Operators change the glue syringe several times a shift, by hand and without tools. Design its holder, which also keeps a cable connector in place.

Datum: the front face of a vertical tool plate, x 0 at its middle, y forward, in mm. The syringe stands upright at (9, 75). It is 19 in diameter, with a flange 25 across at its top. The connector, 13 in diameter, stands upright at (0, 95) and stays for good. M4 screws come through the tool plate at x ±6, side by side at one height. A camera works below, so the syringe must neither drop nor wander.

Syringe and connector weigh under 0.1 kg together, but a hand may pull down with 20 N. The head accelerates at 5 m/s². There will be glue on it, and solvent. We build 300 a year.

Hanging the syringe by its flange means it can't fall through, even with its screw loose. So the holder is a flat arm with two holes, milled from 10 mm 6061 and anodised black, which stands wiping with solvent.

The holes are 19.2 and 13.2 mm, 0.2 mm over what they hold. Their centres are 22 mm apart, which leaves a web of 5.7 mm. A cross thread M4 enters each from the side: from the right for the syringe's thumb screw, from the left for the connector's set screw. About 6.4 mm of wall gives each thread its grip.

Both holes have their 0.5 mm lead-in on the top face, because the syringe comes in from above and would meet a sharp edge if the lead-in were on the underside. That opens the syringe's hole to 20.2 mm at the top, and the 25 mm flange still rests on a ring 2.4 mm wide.

The stem is 26 mm wide and widens to the right only round the syringe. Free corners are rounded to 4 mm.

Two M4 threads, 12 mm deep, hold it from behind. A 20 N pull at 95 mm tips it over its lower edge, 5 mm below the screws: 20 x 95 / 5 = 380 N, or 190 N each.

The model, in CadQuery:

```python
"""Syringe clip. The glue barrel hangs in it by its flange, with a thumb screw; a set screw holds the cable connector, here called plug. y = 0 is the tool plate's face. Seen from the front, x runs to the right and z points down, so DOWN is the holder's top face."""

import cadquery as cq

PITCH = {3: 0.5, 4: 0.7, 5: 0.8, 6: 1, 8: 1.25}  # ISO metric coarse
TAP_DRILL = {3: 2.5, 4: 3.3, 5: 4.2, 6: 5, 8: 6.8}
LEAD_IN = 0.5
Z_RAIL_TOP = 13  # 12 mm miniature rail
Z_BODY_T = 40
SLIDE_T = 14
SLIDE_H = Z_BODY_T + Z_RAIL_TOP
TOOL_T = 10
TOOL_H = SLIDE_H + SLIDE_T
TOOL_FACE = TOOL_H + TOOL_T
CLIP_T, CLIP_STEM, CLIP_WALL, CLIP_SCREW_X = 10, 26, 6.5, 6
SYRINGE_X = 9
SYRINGE_H = 152
SYRINGE_D = 19
PLUG_X = 0
PLUG_H = 172
PLUG_D = 13


def bored(body, x, y, d):
    """A reamed or bored seat with its lead-in."""
    down = cq.Workplane("YX", origin=(x, y, -CLIP_T / 2))
    return body.copyWorkplane(down).pushPoints([(0, 0)]).cskHole(d, d + 2 * LEAD_IN, 90)


def tapped(seats, m, depth):
    """A blind thread, drilled three pitches deeper."""
    return seats.cboreHole(TAP_DRILL[m], m, depth, depth + 3 * PITCH[m])


CLIP_BOLTS = [(-CLIP_SCREW_X, 0), (CLIP_SCREW_X, 0)]

barrel, plug = SYRINGE_H - TOOL_FACE, PLUG_H - TOOL_FACE
left, right = -CLIP_STEM / 2, SYRINGE_X + SYRINGE_D / 2 + CLIP_WALL
back, front = barrel - SYRINGE_D / 2 - CLIP_WALL, plug + PLUG_D / 2 + CLIP_WALL / 2

clip = (
    cq.Workplane("XY")
    .polyline([(left, 0), (-left, 0), (-left, back), (right, back), (right, plug - PLUG_D), (-left, front), (left, front)])
    .close()
    .extrude(CLIP_T / 2, both=True)
    .edges("|Z")
    .filter(lambda e: e.Center().y > 1)
    .fillet(4)
)
clip = (
    clip.copyWorkplane(cq.Workplane("YZ", origin=(right, barrel, 0)))
    .pushPoints([(0, 0)])
    .hole(4, right - SYRINGE_X)
)
clip = (
    clip.copyWorkplane(cq.Workplane("ZY", origin=(left, plug, 0)))
    .pushPoints([(0, 0)])
    .hole(4, PLUG_X - left)
)
for x, y, d in ((SYRINGE_X, barrel, SYRINGE_D), (PLUG_X, plug, PLUG_D)):
    clip = bored(clip, x, y, d + 0.2)  # the lead-in is on top, where the syringe comes in
clip = tapped(clip.copyWorkplane(cq.Workplane("XZ")).pushPoints(CLIP_BOLTS), 4, 12)

result = clip
```
